Two of the four rotors on a small quadcopter turn clockwise, seen from above, and this is their propeller. It should lift about 5.4 N at 18,200 rpm for no more than 0.054 N m, and survive 20,000 rpm.

Heights are from the motor's seat, a metal face 11 mm across. Below it the motor is 18 mm across at −0.8 mm and widens to 27 mm at −4.5 mm. Neighbouring rotor axes are 179 mm apart, so stay under 165 mm in diameter.

The motor's left-hand M5 stud enters a bought brass nut, closed at the top, 7 mm across and 10 mm high. The nut has ten flutes and a groove 6.2 mm in diameter, from 4.5 to 6 mm up. Your part carries it permanently, and the nut alone must touch the seat. Users spin the propeller on by hand. Yearly need: 40,000.

The nut has to stay in for good, so the propeller is injection moulded over it in PA6-GF30. Nylon fills the flutes, which carry the torque, and the groove, which carries the thrust. The hub starts 0.3 mm above the seat, so only brass touches the motor. At 10.5 mm across and 12.5 mm high, it leaves up to 1.75 mm of nylon round the nut and closes over it in a dome.

Two blades reach a diameter of 150 mm, well clear of the neighbours. At 52 mm radius the blade angle is 13°, a pitch of 2π × 52 × tan 13° = 75 mm, or about 3 inches. The chord is widest near the root, about 20.5 mm, and falls to 5.5 mm at the tip, where speed is highest and mass pulls hardest.

The sections have flat undersides and 0.7 mm edges, which a mould can fill. I estimate 41 MPa at the blade root at full speed; lift and strength both need a test.

The model, in CadQuery:

```python
"""Clockwise propeller."""

import math
import cadquery as cq

DRAFT = 1
HUB_D, HUB_H, HUB_WAIST, BLADE_EDGE = 10.5, 12.5, 2.8, 0.7
HUB_LIFT = 0.3  # the nut stands proud of the nylon and seats metal on metal
BLADE = [  # radius, leading edge, trailing edge, height of the leading edge, blade angle, camber
    (3, -3.6, 3.8, 3.3, 9, 1.6), (7.5, -4.4, 6.5, 4, 17, 1.7), (12, -5.7, 10, 4.4, 20, 1.6), (17, -6.7, 12.6, 4.5, 20, 1.5),
    (23, -6.7, 11.9, 4.6, 19.5, 1.4), (31, -6.1, 10.3, 4.6, 18.5, 1.2), (41, -5.4, 8.6, 4.6, 16, 1), (52, -4.6, 6.8, 4.6, 13, 0.8),
    (63, -3.9, 5.2, 4.6, 11, 0.6), (71, -3.3, 4, 4.5, 9.6, 0.5), (75, -2.5, 2.9, 4.4, 9, 0.4)]
NUT_D, NUT_H, NUT_GROOVE, NUT_FLUTES = 7, 10, (6.2, 4.5, 6), 10  # closed M5 insert in the hub; the groove's diameter, from and to


def chord_height(station, y):
    """Height of a blade's chord line, so far across it."""
    _, lead, _, height, angle, _ = station
    return height - (y - lead) * math.tan(math.radians(angle))


def blade_section(station):
    """A flat-bottomed section with a short land at both edges."""
    radius, lead, trail, _, _, camber = station
    def point(share, lift):
        y = lead + share * (trail - lead)
        return y, chord_height(station, y) + lift
    return (
        cq.Workplane("YZ", origin=(radius, 0, 0))
        .spline([point(share, BLADE_EDGE / 2 + full * camber) for share, full in ((0, 0), (0.12, 0.62), (0.35, 1), (0.7, 0.62), (1, 0))])
        .lineTo(*point(1, -BLADE_EDGE / 2))
        .lineTo(*point(0, -BLADE_EDGE / 2))
        .close()
        .val()
    )


def make_clockwise_propeller():
    blade = cq.Workplane(obj=cq.Solid.makeLoft([blade_section(station) for station in BLADE]))
    taper, dome = math.tan(math.radians(DRAFT)), HUB_H - HUB_D / 2
    radius = HUB_D / 2 - (dome - HUB_WAIST) * taper
    hub = (
        cq.Workplane("XZ")
        .moveTo(0, HUB_LIFT)
        .lineTo(HUB_D / 2 - (HUB_WAIST - HUB_LIFT) * taper, HUB_LIFT)
        .lineTo(HUB_D / 2, HUB_WAIST)
        .lineTo(radius, dome)
        .tangentArcPoint((0, HUB_H), relative=False)
        .close()
        .revolve(360, (0, 0, 0), (0, 1, 0))
    )
    return (
        hub
        .union(blade.rotate((0, 0, 0), (0, 0, 1), 90))
        .union(blade.rotate((0, 0, 0), (0, 0, 1), 270))
        .cut(nut_outside())
    )


def turned(profile):
    """A round part from its half section (radius, z)."""
    return cq.Workplane("XZ").polyline(profile).close().revolve(360, (0, 0, 0), (0, 1, 0))


def nut_outside():
    """Its flutes carry the torque into the nylon, and its groove the thrust."""
    outer, (groove, low, high) = NUT_D / 2, NUT_GROOVE
    flutes = (
        cq.Workplane("XY", origin=(0, 0, 1.5))
        .polarArray(outer + 0.5, 0, 360, NUT_FLUTES)
        .circle(0.8)
        .extrude(NUT_H)
    )
    return turned([(0, 0), (outer, 0), (outer, low), (groove / 2, low), (groove / 2, high), (outer, high), (outer, NUT_H - 0.8), (outer - 0.8, NUT_H), (0, NUT_H)]).cut(flutes)


result = make_clockwise_propeller()
```
